This is the front half of a pocket baby monitor's case, at most 9 mm deep in front of the seam, closing on a rear half 85 x 44 mm; 30,000 a year are needed, from tools that open in one straight pull. From the seam's centre (X to the side keys, Y to the crown, Z forward) it carries a 1 mm board centred on Z 0, 2 mm screws at (±8.5, -31.5) and (±7.7, 27.5), a speaker at (0, -12.5) of 23 mm with a 1.4 mm rim, 0.2 mm cloth and 1 mm foam ring, a 7.4 mm talk key at (0, 6.7), a 17.4 x 2.4 mm lens at Y 18.5 and a microphone port at Y 26. It half encloses a 6.6 mm button at Y 27.2, a 17.4 mm rocker at Y 9.1 and a 22 mm clip nose at the crown, clears the board's USB-C socket opposite at Y -10, and must catch either side key if its switch breaks under a 50 N thumb.

Everything this shell holds has to be formed by a straight pull, so the side keys' openings, the socket's opening and the clip's recess all run out to the seam. ABS, injection moulded with 1.6 mm walls, suits the volume.

A lip 0.9 mm thick and 1 mm high locates the rear half. Four 4.4 mm bosses end on the board's face at Z 0.5, with tapered pilots of 1.5 to 1.6 mm in which the screws form their threads. Two 1.6 mm pegs locate the board.

The speaker's ledge lies at Z 5.95. Behind the 0.2 mm cloth that leaves 0.65 mm for the foam, a 35% squeeze. Three studs are heat-staked over the rim; their 3.6 mm heads lap it by 0.7 mm. The grille has 37 holes of 1.2 mm, about 42 mm² in all.

Webs beside the side keys carry short legs behind their ends, which catch a key that goes in too far.

CAD program (CadQuery, mm):

```python
"""Front shell."""

import cadquery as cq
from math import asin, atan, cos, degrees, hypot, radians, sin, sqrt, tan

LENGTH, FRONT, REAR = 85, 8.4, -8.2
WIDTH, CORNER_R, CROWN_R = 44, 14, 50
SIDE_BLEND, FRONT_BLEND, REAR_BLEND = 8.5, 10.5, 13
WALL, RIB, ROOT_R, DRAFT, PIN_DRAFT, PLAY = 1.6, 1, 0.4, 1, 0.6, 0.1
SKIRT, LIP, LIP_H, FIT = 0.9, 0.9, 1, 0.15  # FIT is the room a side between mouldings
INSIDE = FRONT - WALL
CLIP_W = 22
NOSE_T = 2.2
NOSE = 1.9
NOSE_R = 31
FLOOR = 1.3
KEY_D = 6.6
KEY_GAP = 0.2
POWER_Y, ROCKER_Y, ROCKER_SPAN = 27.2, 9.1, 10.8
TALK_Y = 6.7
TALK_D = 7.4
KEY_BACK = 17.2
KEY_SEAT = 18.7
TALK_SEAT = 6.4
POWER_FLANGE = (8.6, 6.9)
LEDGE_Y = 2.3
EAR_W = 4.6
EAR_SPAN = 19.6
GATE_ROOM = 0.6  # beyond the rocker's ears, for the gate's vestige
PIVOT_X, PIVOT_D, PIVOT_END = 18, {FRONT: 1.8, REAR: 2.4}, 4.7  # unequal trunnions: the rocker goes in one way only
STOP_LAP, STOP_T, STOP_Z, GUIDE_X = 0.8, 0.9, 1.2, 15.5  # the keys' stops end 0.7 in front of the board's face; the button's ledges end at GUIDE_X
RELIEF, RELIEF_DEEP = 0.5, 1.4  # the rocker's opening grows longer inward, so that its ends can swing
STROKE = 0.3
PUSHER = (1.2, 1.6)
PUSHER_L = 1.6
PUSHER_AT = 7
SWITCH_GAP = 0.4  # between each key at rest and its plunger: room for the scatter of mouldings, pegs, solder and switch
SPARE = 0.55  # a key bottoms on its switch; the stops lie further in by that scatter and the stroke's own
TRAVEL = SWITCH_GAP + STROKE
ARM, ARM_DROP = PUSHER_AT + PUSHER[0] / 2, PIVOT_X - KEY_BACK + PUSHER_L  # from the rocker's pivot to the edge that pushes
ROCK_STOP = degrees(asin((TRAVEL + SPARE + ARM_DROP) / hypot(ARM, ARM_DROP)) - atan(ARM_DROP / ARM))
BOARD_T = 1
BOARD_Z = BOARD_T / 2
POSTS, PEGS, POST_D = [(7, 0.8), (-11, -2.5)], [(17.5, -18), (-17.5, 18)], 1.6  # posts keep the board flat, pegs locate it
USB_Y = -10
USB_W = 8.94
USB_H = 3.26
USB_ROOM, SHUT_OFF = 0.6, 3  # room round it, and the lean of its opening's sides
PILOT_D = 1.6
BOSS_D = 4.4
LOWER_SCREW = (8.5, -31.5)
UPPER_SCREW = (7.7, 27.5)
CASE_SCREWS = [(way * x, y) for way in (-1, 1) for x, y in (LOWER_SCREW, UPPER_SCREW)]
SPEAKER_Y = -12.5
SPEAKER_D = 23
SPEAKER_RIM = 1.4
CLOTH_T = 0.2
GASKET_D = 21.8
FOAM_FITTED = 0.65
GRILLE_D = 1.2
GRILLE_PITCH = 2.4
SPEAKER_Z = INSIDE - CLOTH_T - FOAM_FITTED
RING_Z = SPEAKER_Z - SPEAKER_RIM
STUD_D, STUD_R, STAKE_D, STAKE_H = 1.6, 12.6, 3.6, 0.6
SPEAKER_STUDS = [(STUD_R * cos(radians(a)), SPEAKER_Y + STUD_R * sin(radians(a))) for a in (90, 210, 330)]
LAMP_Y = 18.5
LENS = (17.4, 2.4)
MIC_Y = 26
MIC_PORT_D = 1.8


def outline(side, end, z=0):
    """The case seen from the front, drawn in by so much at its sides and ends."""
    x, top, crown_r = WIDTH / 2 - side, LENGTH / 2 - end, CROWN_R - side
    corner_x, reach = WIDTH / 2 - CORNER_R, CROWN_R - CORNER_R  # the corner's centre, and its distance from the crown's
    rise = sqrt(reach**2 - corner_x**2)
    corner_y = top - crown_r + rise
    crown_x, crown_y = corner_x * crown_r / reach, top - crown_r + rise * crown_r / reach
    return (
        cq.Workplane(origin=(0, 0, z))
        .moveTo(x, -corner_y)
        .lineTo(x, corner_y)
        .tangentArcPoint((crown_x, crown_y), relative=False)
        .threePointArc((0, top), (-crown_x, crown_y))
        .tangentArcPoint((-x, corner_y), relative=False)
        .lineTo(-x, -corner_y)
        .tangentArcPoint((-crown_x, -crown_y), relative=False)
        .threePointArc((0, -top), (crown_x, -crown_y))
        .tangentArcPoint((x, -corner_y), relative=False)
        .close()
    )


def pebble(face, wall=0):
    """Half of the body, from the seam to the FRONT or REAR face, less a wall."""
    depth, blend = (face - wall, FRONT_BLEND) if face > 0 else (face + wall, REAR_BLEND)
    sections = []
    for angle in map(radians, range(0, 91, 10)):
        side, end = (b - (b - wall) * cos(angle) for b in (SIDE_BLEND, blend))
        sections.append(outline(side, end, depth * sin(angle)).val())
    return cq.Workplane(obj=cq.Solid.makeLoft(sections))


def lip():
    """The lip that locates the shells; it stops at the clip and at the socket."""
    inset, height = SKIRT + FIT, LIP_H + 2.5
    return (
        outline(inset, inset, -LIP_H)
        .extrude(height)
        .cut(outline(inset + LIP, inset + LIP, -LIP_H).extrude(height))
        .cut(cq.Workplane(origin=(0, LENGTH / 2, 0)).box(CLIP_W + 3 * WALL, 12, 12))
        .cut(cq.Workplane(origin=(-WIDTH / 2, USB_Y, 0)).box(12, USB_W + 2 * WALL, 12))
    )


def nose_recess():
    return (
        cq.Workplane("XZ", origin=(0, LENGTH / 2 - NOSE_T, NOSE - NOSE_R))
        .circle(NOSE_R + FIT)
        .extrude(-2 * NOSE_T)
    )


def key_openings():
    power = cq.Workplane("YZ", origin=(KEY_SEAT - PLAY, POWER_Y, 0)).circle(KEY_D / 2 + KEY_GAP).extrude(5)
    width = KEY_D + 2 * KEY_GAP
    slots = [
        cq.Workplane("YZ", origin=(x, ROCKER_Y, 0)).slot2D(ROCKER_SPAN + 2 * relief + width, width).val()
        for x, relief in ((KEY_SEAT, RELIEF), (WIDTH / 2 - RELIEF_DEEP, RELIEF), (WIDTH / 2 + PLAY, -PLAY * RELIEF / RELIEF_DEEP))
    ]
    return power.union(cq.Workplane(obj=cq.Solid.makeLoft(slots, True)))


def usb_opening():
    half, height = (USB_W + 2 * USB_ROOM + ROOT_R) / 2, 6
    top = half - height * tan(radians(SHUT_OFF))
    return (
        cq.Workplane("YZ", origin=(-WIDTH / 2 - 1, USB_Y, BOARD_Z + USB_H + USB_ROOM))
        .polyline([(-half, -height), (half, -height), (top, 0), (-top, 0)])
        .close()
        .extrude(5)
        .edges("|X")
        .edges(">Z")
        .fillet(0.5)
    )


def pins(places, d, tip, root):
    """Drafted bosses or cored holes: d across at the tip, wider toward the root."""
    length = abs(root - tip)
    cones = [
        cq.Solid.makeCone(
            d / 2, d / 2 + length * tan(radians(PIN_DRAFT)), length, cq.Vector(x, y, tip), cq.Vector(0, 0, root - tip)
        )
        for x, y in places
    ]
    return cq.Workplane(obj=cq.Compound.makeCompound(cones))


def rib(x, y, size, tip, root):
    """A drafted rib or pad of that size at its tip."""
    growth = 2 * abs(root - tip) * tan(radians(DRAFT))
    return (
        cq.Workplane(origin=(x, y, tip))
        .rect(*size)
        .workplane(offset=root - tip)
        .rect(size[0] + growth, size[1] + growth)
        .loft()
    )


def round_roots(shell, z, diameters):
    """Fillets where bosses and rings of these diameters stand on the floor at z."""
    return (
        shell.edges("%CIRCLE")
        .filter(lambda e: abs(e.Center().z - z) < 0.001 and e.IsClosed())
        .filter(lambda e: any(abs(e.radius() - d / 2) < PLAY for d in diameters))
        .fillet(ROOT_R)
    )


def key_webs(y, span, room, back_x, tip, face):
    """Two webs tied to the side wall, which flank a key of that span with room a side."""
    upper, lower = (
        rib((back_x + WIDTH / 2) / 2, y + way * (span / 2 + room + RIB / 2), (WIDTH / 2 - back_x, RIB), tip, face)
        for way in (1, -1)
    )
    return upper.union(lower)


def key_stops(y, span, room, stop_x, reach):
    """Two webs of the front shell, with legs that catch the key at stop_x."""
    back_x = stop_x - (reach - STOP_Z) * tan(radians(DRAFT)) - STOP_T
    stops = key_webs(y, span, room, back_x, STOP_Z, FRONT)
    for way in (1, -1):
        leg_y = y + way * (span + room + RIB - STOP_LAP) / 2
        stops = stops.union(rib(back_x + STOP_T / 2, leg_y, (STOP_T, RIB + STOP_LAP + room), STOP_Z, FRONT))
    return stops


def key_seats(face):
    """What each shell has for the side keys: the button's seat, the ledges that its flange slides on, and the rocker's bearing."""
    way, reach, lean = 1 if face > 0 else -1, POWER_FLANGE[1] / 2, tan(radians(DRAFT))
    seats = rib(KEY_SEAT + WALL + lean * reach, POWER_Y, (2 * WALL, POWER_FLANGE[0] + RIB), 0, face)
    for y in (LEDGE_Y, -LEDGE_Y):
        seats = seats.union(
            rib((GUIDE_X + WIDTH / 2) / 2, POWER_Y + y, (WIDTH / 2 - GUIDE_X, RIB), way * (reach + FIT), face)
        )
    return seats.union(pins([(PIVOT_X, ROCKER_Y)], PIVOT_D[face] + FIT + 2 * RIB, way * (KEY_D / 2 + KEY_GAP), face))


staked = True  # as assembled; for the mould set False, which draws plain 1.6 mm studs, 3 mm high, that let the speaker in

collar_d, ring_d = TALK_D + 2 * (KEY_GAP + RIB), SPEAKER_D + 2 * (FIT + RIB)
ear_x = PIVOT_X + (KEY_BACK - PIVOT_X) * cos(radians(ROCK_STOP)) - EAR_SPAN / 2 * sin(radians(ROCK_STOP))

shell = (
    key_seats(FRONT)
    .union(key_stops(ROCKER_Y, EAR_SPAN, GATE_ROOM, ear_x, EAR_W / 2))
    .union(key_stops(POWER_Y, POWER_FLANGE[0], KEY_GAP, KEY_BACK - TRAVEL - SPARE, POWER_FLANGE[1] / 2))
    .union(rib(0, LENGTH / 2 - NOSE_T, (CLIP_W + 2 * WALL, 2 * FLOOR), 0, FRONT))  # wall under the clip's nose
    .union(pins(CASE_SCREWS, BOSS_D, BOARD_Z, FRONT))
    .union(pins(POSTS, POST_D, BOARD_Z, FRONT))
    .union(pins([(0, SPEAKER_Y)], ring_d, RING_Z, FRONT))
    .intersect(pebble(FRONT, WALL / 2))
    .union(pebble(FRONT).cut(pebble(FRONT, WALL)))
)
shell = round_roots(shell, INSIDE, (BOSS_D, POST_D, ring_d))
shell = (
    shell.union(pins([(0, TALK_Y)], collar_d, TALK_SEAT, INSIDE))
    .union(pins(PEGS, POST_D, -BOARD_T, INSIDE - ROOT_R))
    .union(pins(SPEAKER_STUDS, STUD_D + 2 * ROOT_R, RING_Z, INSIDE))
    .cut(pins([(0, SPEAKER_Y)], SPEAKER_D + 2 * FIT, SPEAKER_Z, RING_Z))  # the speaker's ledge sets the gasket's squeeze
    .cut(pins([(0, SPEAKER_Y)], GASKET_D + 2 * PLAY, INSIDE, SPEAKER_Z))
)

# heat-staked over the speaker's rim
stake_d, stake_h = (STAKE_D, STAKE_H) if staked else (STUD_D, STAKE_H * (STAKE_D / STUD_D) ** 2)
stakes = cq.Workplane(origin=(0, 0, RING_Z)).pushPoints(SPEAKER_STUDS).circle(stake_d / 2).extrude(-stake_h)
shell = shell.union(stakes).union(lip())

for opening in (key_openings(), usb_opening(), nose_recess()):
    shell = shell.cut(opening)
shell = shell.cut(pins(CASE_SCREWS, PILOT_D - PLAY, INSIDE, BOARD_Z))
shell = shell.cut(pins([(PIVOT_X, ROCKER_Y)], PIVOT_D[FRONT] + FIT, PIVOT_END + KEY_GAP, KEY_D / 2))

# talk key, lens, microphone port and grille
ports = (
    cq.Workplane(origin=(0, 0, TALK_SEAT))
    .pushPoints([(0, TALK_Y)])
    .circle(TALK_D / 2 + KEY_GAP)
    .pushPoints([(0, LAMP_Y)])
    .slot2D(LENS[0] + 2 * FIT, LENS[1] + 2 * FIT)
    .pushPoints([(0, MIC_Y)])
    .circle(MIC_PORT_D / 2)
    .extrude(FRONT)
)
grille = cq.Workplane(origin=(0, SPEAKER_Y, TALK_SEAT)).circle(GRILLE_D / 2)
for ring in (1, 2, 3):
    grille = grille.polarArray(ring * GRILLE_PITCH, 0, 360, 6 * ring).circle(GRILLE_D / 2)
shell = shell.cut(ports).cut(grille.extrude(FRONT))

result = shell
```
